- Job: top cover and deck of a parcel robot, under a tray that tips toward +x.
- Datum: floor, midway between the wheels; x across, y forward, mm.
- Lower shell: joint at 75, outline 381 x 492, corner radii 125, ends bowed to 290; M4 threads at (±179, ±69) and (±129, ±201.5), in towers 75.6 high. Its lip, 2.4 high and 1.1 thick, stands 1.4 inside the outline.
- The level tray rests on four M4-stud buffers at (±60, ±202), seated 131 high; up to 35 N each.
- Two arms, 10 thick, centred on y = 60 and 128, sweep x = -28 to 152 at deck height.
- The tray's floor passes 71 from its tilt axis (x = 155, 75 high) and sags up to 8 when loaded.
- Wheels: 76 diameter, x = 162 to 186. Their dust must stay away from the electronics inside.
- Drive brackets: a round nose, 36 across, on each wheel's axle, 38 high, reaches out to x = 171 through a notch in the lower shell's wheel well (inner wall at x = 158). It moves up and down with the wheel by about 1.
- Panel units: 12 mm buttons at (±25, 218), 8 mm lamps at (0, 197) and (24, 197).
- Charging opening at the rear: 82 x 42, centred 65 high.
- 3,000 a year; -10 to 55 °C.

The tipping tray decides the shoulder. A square edge would stand 65 mm from the tilt axis, and a tray sagging to 63 mm would hit it. An 11 mm bevel, rounded, brings the shell back to 60 mm.

I mould it in PC-ABS with a 2.5 mm wall and 2° of draft. Ribs 6.5 mm deep and 1.4 mm thick at the root stiffen the deck round the buffers and stay thin enough not to mark the top.

The arm slots are about 13 mm wide, some 1.4 mm clear on each side of the arm. Eight open flutes in the sides let a driver reach the joint screws from above. Walls 1.6 mm thick at the joint carry each wheel well up to the deck, and their aprons reach below the joint, so most tyre dust stays outside. These walls thicken to 2.6 mm at the deck, as much as the deck itself, so they can leave a sink line on top, under the tray. They also meet the 2.5 mm sides over each wheel, 1.6 mm thick at the joint and 2.4 mm at the shoulder, and can leave upright sink lines there in plain view; I'd have the mould finely grained to mask them.

The model, in FreeCAD:

```python
"""Upper shell."""

import math
import FreeCAD as App
import Part
from FreeCAD import Vector

WIDTH, LENGTH = 381, 492
CORNER_R, END_R = 125, 290  # plan: straight sides, round corners, bowed ends
SEAM_Z = 75
DECK_Z = 131
WALL, DRAFT = 2.5, 2
SHOULDER = 11
SHOULDER_R = 9
FLUTE_EDGE_R = 2
SEAM_GAP, LIP_H, LIP_T, LIP_PLAY = 0.6, 2.4, 1.1, 0.2  # the lower shell's lip stands in a rebate of the upper
FLUTE_W, FLUTE_IN, FLUTE_FLOOR = 12, 11.5, 3  # screw flutes: width, screw axis from the skin, floor
FLUTE_Y, FLUTE_ANGLE = 69, 56
ARCH_W, ARCH_Z, ARCH_R = 88, 84, 26
WELL_X = 158  # inner wall of the wheel well
NOSE_ROOM = 3  # round each drive bracket's nose, which rises and falls with the wheel
HOUSE_T, HOUSE_DRAFT, APRON_Z = 1.6, 0.55, 50  # the upper shell's wall round each wheel, at the seam; the foot of its apron
PORT_W, PORT_H, PORT_Z = 82, 42, 65
SLOT_X, SLOT_W = (-38, 160), 13
BUFFER_X, BUFFER_Y = 60, 202
LAMP_XS, LAMP_Y = (0, 24), 197
BUTTON_X = 25
BUTTON_Y = 218
BUTTON_D = 12
RIB_T, RIB_H = 1.4, 7
TYRE_D = 76
AXLE_Z = TYRE_D / 2
NOSE_D = 36
ARM_YS = (60, 128)


def tan(degrees):
    return math.tan(math.radians(degrees))


def polar(radius, degrees, about=(0, 0)):
    return about[0] + radius * math.cos(math.radians(degrees)), about[1] + radius * math.sin(math.radians(degrees))


def corners(x, y):
    return [(sx * x, sy * y) for sy in (1, -1) for sx in (1, -1)]


def corner_centre(half_w, half_l, corner_r, end_r):
    x = half_w - corner_r
    return x, half_l - end_r + math.sqrt((end_r - corner_r) ** 2 - x**2)


def plan(z, inset=0.0, sizes=(WIDTH / 2, LENGTH / 2, CORNER_R, END_R)):
    """The plan of the shell at height z: two straight sides, four corners, two bowed ends."""
    half_w, half_l, corner_r, end_r = (size - inset for size in sizes)
    centre = corner_centre(half_w, half_l, corner_r, end_r)
    turn = math.degrees(math.acos(centre[0] / (end_r - corner_r)))
    arc = [polar(corner_r, turn * k / 2, centre) for k in range(3)]
    edges = []
    for s in (1, -1):
        right = [Vector(s * x, s * y, z) for x, y in arc]
        left = [Vector(-s * x, s * y, z) for x, y in arc[::-1]]
        edges += [Part.makeLine(Vector(s * half_w, -s * centre[1], z), right[0]),
                  Part.Arc(*right).toShape(),
                  Part.Arc(right[2], Vector(0, s * half_l, z), left[0]).toShape(),
                  Part.Arc(*left).toShape()]
    return Part.Wire(edges)


def drafted_plan(inset, height):
    """The plan at the seam, raised by height with the draft of the walls."""
    return Part.makeLoft([plan(SEAM_Z, inset), plan(SEAM_Z + height, inset + height * tan(DRAFT))], True, True)


def rectangle_centres(x, y, width, height, radius):
    """The corner centres of a rounded rectangle about x, y, counter-clockwise."""
    return [(x + sx * (width / 2 - radius), y + sy * (height / 2 - radius))
            for sx, sy in ((1, 1), (-1, 1), (-1, -1), (1, -1))]


def drafted_prism(centres, radius, z, height, draft):
    """A round-cornered prism from z up, given by its corner centres; it narrows upwards with a positive draft."""
    wires = []
    for r, level in ((radius, z), (radius - height * tan(draft), z + height)):
        edges = []
        for k, (x, y) in enumerate(centres):
            before, after = centres[k - 1], centres[(k + 1) % len(centres)]
            start = math.degrees(math.atan2(y - before[1], x - before[0])) - 90
            turn = (math.degrees(math.atan2(after[1] - y, after[0] - x)) - 90 - start) % 360
            arc = [Vector(*polar(r, start + turn * i / 2, (x, y)), level) for i in range(3)]
            edges += [Part.Arc(*arc).toShape(),
                      Part.makeLine(arc[2], Vector(*polar(r, start + turn, after), level))]
        wires.append(Part.Wire(edges))
    return Part.makeLoft(wires, True, True)


def flute_places():
    """x, y and outward direction of the eight screws that join the shells."""
    corner = polar(CORNER_R - FLUTE_IN, FLUTE_ANGLE, corner_centre(WIDTH / 2, LENGTH / 2, CORNER_R, END_R))
    quarter = [(WIDTH / 2 - FLUTE_IN, FLUTE_Y, 0), (*corner, FLUTE_ANGLE)]
    return [(sx * x, sy * y, sy * (a if sx > 0 else 180 - a)) for sx, sy in corners(1, 1) for x, y, a in quarter]


FLUTES = flute_places()
BUFFERS = corners(BUFFER_X, BUFFER_Y)
BUTTONS = corners(BUTTON_X, BUTTON_Y)[:2]


def rib(a, b, z, height, root=RIB_T, draft=0.6):
    """A drafted rib from a to b, rooted at z; a negative height hangs down."""
    run = Vector(*b, 0) - Vector(*a, 0)
    across = Vector(-run.y, run.x, 0).normalize()
    tip = root - 2 * abs(height) * tan(draft)
    section = [Vector(*a, z + h) + across * w for w, h in ((-root / 2, 0), (root / 2, 0), (tip / 2, height), (-tip / 2, height))]
    return Part.Face(Part.makePolygon(section + section[:1])).extrude(run)


def above_seam(shape):
    """What lies above the gap at the seam."""
    return shape.cut(Part.makeBox(2 * WIDTH, 2 * LENGTH, SEAM_Z, Vector(-WIDTH, -LENGTH, SEAM_GAP)))


def upper_form(inset):
    """The upper shell as a solid, inset from its skin, with the bevelled shoulder."""
    top = DECK_Z - inset
    form = drafted_plan(inset, top - SEAM_Z)
    form = form.makeChamfer(SHOULDER - 0.6 * inset, [e for e in form.Edges if min(v.Z for v in e.Vertexes) > top - 0.01])
    level = []
    for e in form.Edges:
        heights = [v.Z for v in e.Vertexes]
        if max(heights) - min(heights) < 0.01 and min(heights) > SEAM_Z + 1:
            level.append(e)
    return form.makeFillet(SHOULDER_R - inset, level)


def flute_forms(grow):
    """The eight flutes from their floors up; with grow, the walls behind them."""
    z = SEAM_Z + (SEAM_GAP if grow else FLUTE_FLOOR)
    return [drafted_prism([(x, y), polar(30, a, (x, y))], FLUTE_W / 2 + grow, z, DECK_Z + 1 - z, -1) for x, y, a in FLUTES]


def middle(edge):
    return edge.valueAt((edge.FirstParameter + edge.LastParameter) / 2)


def creases(part, angle=30):
    """The edges of a solid at which its faces don't run on smoothly."""
    found = []
    for edge in part.Edges:
        point = middle(edge)
        normals = [face.normalAt(*face.Surface.parameter(point)) for face in part.ancestorsOfType(edge, Part.Face)]
        if abs(normals[0].dot(normals[-1])) < math.cos(math.radians(angle)):
            found.append(edge)
    return found


def upper_skin():
    """The upper shell as a solid, with its flutes blended in."""
    form = upper_form(0).cut(flute_forms(0))
    return form.makeFillet(FLUTE_EDGE_R, [e for e in creases(form) if middle(e).z > SEAM_Z + FLUTE_FLOOR + 1])


def port_form():
    """The opening of the charging port; its sides lean away from the seam."""
    side = [(PORT_W / 2 + 1 - abs(z - SEAM_Z) * tan(3), z) for z in (PORT_Z - PORT_H / 2, SEAM_Z, PORT_Z + PORT_H / 2)]
    points = [Vector(x, 12 - LENGTH / 2, z) for x, z in side + [(-x, z) for x, z in side[::-1]]]
    port = Part.Face(Part.makePolygon(points + points[:1])).extrude(Vector(0, -20, 0))
    return port.makeFillet(2, [e for e in port.Edges if e.BoundBox.YLength > 1 and abs(e.CenterOfMass.z - SEAM_Z) > 1])


def nose_notch(inset=0.0):
    """The notch in a wheel well's wall, into which the drive bracket's nose drops."""
    x, z, height = WELL_X - 8, AXLE_Z - NOSE_D / 2 - NOSE_ROOM, 60
    top = NOSE_D / 2 + 5 - inset
    foot = top - height * tan(3)
    points = [Vector(x, -foot, z), Vector(x, foot, z), Vector(x, top, z + height), Vector(x, -top, z + height)]
    return Part.Face(Part.makePolygon(points + points[:1]))


def wheel_houses():
    """Walls that carry the wheel wells on up to the deck; their aprons close the notches over the brackets' noses."""
    foot, height = SEAM_Z + SEAM_GAP, DECK_Z - APRON_Z
    tip = HOUSE_T / 2 - (foot - APRON_Z) * tan(HOUSE_DRAFT)
    bounds = above_seam(upper_form(WALL / 2))
    bounds = bounds.fuse(nose_notch(SEAM_GAP).extrude(Vector(12, 0, 0)))
    bounds = bounds.cut(Part.makeCylinder(NOSE_D / 2 + NOSE_ROOM, WIDTH, Vector(-WIDTH / 2, 0, AXLE_Z), Vector(1, 0, 0)))
    centres = rectangle_centres(WELL_X + 29, 0, 60, ARCH_W + 1, 4)
    outer, inner = [drafted_prism(centres, 4 + side * tip, APRON_Z, height, -side * HOUSE_DRAFT) for side in (1, -1)]
    house = outer.cut(inner).common(bounds).removeSplitter()
    return [house, house.mirror(Vector(0, 0, 0), Vector(1, 0, 0))]


def make_upper_shell():
    under = DECK_Z - WALL
    rebate = drafted_plan(WALL - LIP_T - LIP_PLAY, LIP_H + 0.4)
    room = upper_form(WALL).fuse(rebate).removeSplitter().cut(flute_forms(WALL))

    # they carry the buffers to the walls and stiffen the deck
    ribs = [rib((-WIDTH / 2, y), (WIDTH / 2, y), under + 0.5, -RIB_H) for y in (-150, -50, 30, 152)]
    for x in (-BUFFER_X - 11, BUFFER_X + 11):
        ribs.append(rib((x, -LENGTH / 2), (x, 30), under + 0.5, -RIB_H))
        ribs.append(rib((x, 152), (x, LENGTH / 2), under + 0.5, -RIB_H))
    ribs = ribs[0].multiFuse(ribs[1:]).removeSplitter().common(upper_form(WALL / 2))

    shell = above_seam(upper_skin().cut(room))
    shell = shell.fuse(ribs).removeSplitter()

    # crowns of the wheel arches
    arch = Part.makeBox(2 * WIDTH, ARCH_W, 2 * ARCH_Z, Vector(-WIDTH, -ARCH_W / 2, -ARCH_Z))
    arch = arch.makeFillet(ARCH_R, [e for e in arch.Edges if e.BoundBox.XLength > WIDTH])
    shell = shell.cut(arch)
    shell = shell.multiFuse(wheel_houses()).removeSplitter()
    shell = shell.cut(port_form())

    # arm slots, buffer studs, lamps, buttons
    z, height = under - 1, WALL + 2
    openings = [drafted_prism(rectangle_centres(sum(SLOT_X) / 2, y, SLOT_X[1] - SLOT_X[0], SLOT_W, 3), 3, z, height, DRAFT)
                for y in ARM_YS]
    rounds = [(x, y, 2.35) for x, y in BUFFERS]
    rounds += [(x, LAMP_Y, 4.2) for x in LAMP_XS]
    rounds += [(x, y, BUTTON_D / 2 + 0.2) for x, y in BUTTONS]
    openings += [Part.makeCone(r, r - height * tan(DRAFT), height, Vector(x, y, z)) for x, y, r in rounds]
    shell = shell.cut(openings)

    screws = [Part.makeCone(2.6, 2.5, FLUTE_FLOOR + 1, Vector(x, y, SEAM_Z)) for x, y, _ in FLUTES]
    return shell.cut(screws).removeSplitter()


result = make_upper_shell()
Part.show(result)
```
